At the head of a robot's lifting shaft this part clamps a bearing pair and carries a tubular mast, which holds up a bellows. Zero is the top of the upper bearing, 28 mm across, which stands 2 mm above a 44 mm round face with four M3 threads on a 36 mm circle. The shaft turns inside: it has a lock nut of 22 × 6 mm and ends at height 12 with a diameter of 14 mm, where a seal of 20 mm outside diameter and 4 mm width keeps wet and dust in its open bore from the bearings; the lip looks up.

The mast does not turn. It has an M18 × 1 thread, a 16 mm nose 2.5 mm long and a 12 mm bore that must stay open to the shaft's. Dealers unscrew it by hand for service, yet it must not work loose. The bearing pushes up with 220 N. 500 a year are wanted.

Clamp, seal seat and mast socket all share the shaft's axis, so one turned piece of aluminium 6061 does all three jobs.

Its skirt fits over the proud bearing ring, which centres it. The skirt is 1.7 mm deep where the ring stands 2 mm proud, so 0.3 mm stays open and the screws clamp the bearing, not the face. The 220 N makes 55 N a screw.

Above are a 24.5 mm chamber for the turning lock nut, the 20 mm seal seat, and a 2 mm web with a 12 mm hole. The mast stands on this web; its nose seals in an O-ring recess, and 7.5 mm of thread holds it. A cross hole, threaded M3 at height 21, takes a nylon-tipped screw that drags on the mast's thread. That stops it creeping loose, and a hand can still turn it.

The model, in build123d:

```python
"""Bridge cap."""

import math
from collections import namedtuple
from build123d import *

Round = namedtuple("Round", "start outer inner edge", defaults=(0.5,))
Race = namedtuple("Race", "bore od width")


def ring_of(pcd, turns, centre=(0, 0)):
    return [(centre[0] + pcd / 2 * math.cos(math.radians(a)), centre[1] + pcd / 2 * math.sin(math.radians(a))) for a in turns]


def spaced(count, first=0):
    return [first + 360 * k / count for k in range(count)]


CLEAR = {3: 3.4, 4: 4.5, 5: 5.5, 8: 9}
GROOVE_DEEP = 1.2
CLAMP_GAP = 0.3  # left open under the cap, so that it clamps the pair of bearings
BRIDGE_BEARING = Race(15, 28, 7)
TOP_SEAL = (14, 20, 4)
BRIDGE_W = 44
BRIDGE_PILOT = 2
BRIDGE_BOLTS = ring_of(36, spaced(4, 45))
LOCK_Z = 21
TUBE_THREAD = (18, 1)
TUBE_BORE = 12
TUBE_SEAT = 15
TUBE_NOSE_D = 16
TUBE_NOSE_L = 2.5
BRIDGE_CAP_D = 29
BRIDGE_CAP_FLANGE = 4
BRIDGE_CAP_H = 25
SHAFT_END = 12
BRIDGE_CAP = Round(CLAMP_GAP - BRIDGE_PILOT, [(BRIDGE_W, BRIDGE_CAP_FLANGE), (BRIDGE_CAP_D, BRIDGE_CAP_H)],
                   [(BRIDGE_BEARING.od, 0), (24.5, 7), (TOP_SEAL[1], SHAFT_END), (15, SHAFT_END + 1), (TUBE_BORE, TUBE_SEAT), (TUBE_NOSE_D + 2 * GROOVE_DEEP, TUBE_SEAT + TUBE_NOSE_L), (TUBE_THREAD[0], BRIDGE_CAP_H)])
UP = (Align.CENTER, Align.CENTER, Align.MIN)
DOWN = (Align.CENTER, Align.CENTER, Align.MAX)
ALONG_X = (0, 90, 0)


def corners(start, rows):
    points = []
    for d, to in rows:
        first, last = d if isinstance(d, tuple) else (d, d)
        points += [p for p in ((first / 2, start), (last / 2, to)) if not points or math.dist(p, points[-1]) > 1e-6]
        start = to
    return points


def outline(piece):
    """A turned piece's half section as (radius, height): up the outside, down the inside. Edges are chamfered, but for those of narrow grooves."""
    end = piece.outer[-1][1]
    loop = corners(piece.start, piece.outer) + corners(piece.start, piece.inner or [(0, end)])[::-1]
    at = lambda k: Vector(*loop[k % len(loop)])
    turn = lambda k: (at(k) - at(k - 1)).normalized().cross((at(k + 1) - at(k)).normalized()).Z
    points = []
    for k, (r, z) in enumerate(loop):
        back, on = at(k - 1) - at(k), at(k + 1) - at(k)
        at_groove = any(turn(k + s) < 0 and turn(k + 2 * s) < 0 for s in (-1, 1))
        size = min(piece.edge, 0.35 * back.length, 0.35 * on.length)
        if r and turn(k) > 0.9 and not at_groove and size > 0.15:
            points += [(p.X, p.Y) for p in (at(k) + back.normalized() * round(size, 1), at(k) + on.normalized() * round(size, 1))]
        else:
            points.append((r, z))
    return points


def section(piece):
    with BuildSketch(Plane.XZ) as half:
        Polygon(*(outline(piece) if isinstance(piece, Round) else piece), align=None)
    return half.sketch


def holes(spots, z, d, deep, way=-1):
    """Holes from a face at height z; way is -1 from above and 1 from below."""
    with Locations(*[(x, y, z) for x, y in spots]):
        Cylinder(d / 2, deep, align=DOWN if way < 0 else UP, mode=Mode.SUBTRACT)


def cross_hole(x, z, d, deep, y=0):
    """A hole along -x, from a face at x."""
    with Locations(Location((x, y, z), ALONG_X)):
        Cylinder(d / 2, deep, align=DOWN, mode=Mode.SUBTRACT)


with BuildPart() as cap:
    revolve(section(BRIDGE_CAP), Axis.Z)
    holes(BRIDGE_BOLTS, BRIDGE_CAP_FLANGE, CLEAR[3], BRIDGE_CAP_FLANGE - BRIDGE_CAP.start)
    cross_hole(BRIDGE_CAP_D / 2, LOCK_Z, 3, BRIDGE_CAP_D / 2)

result = cap.part
```
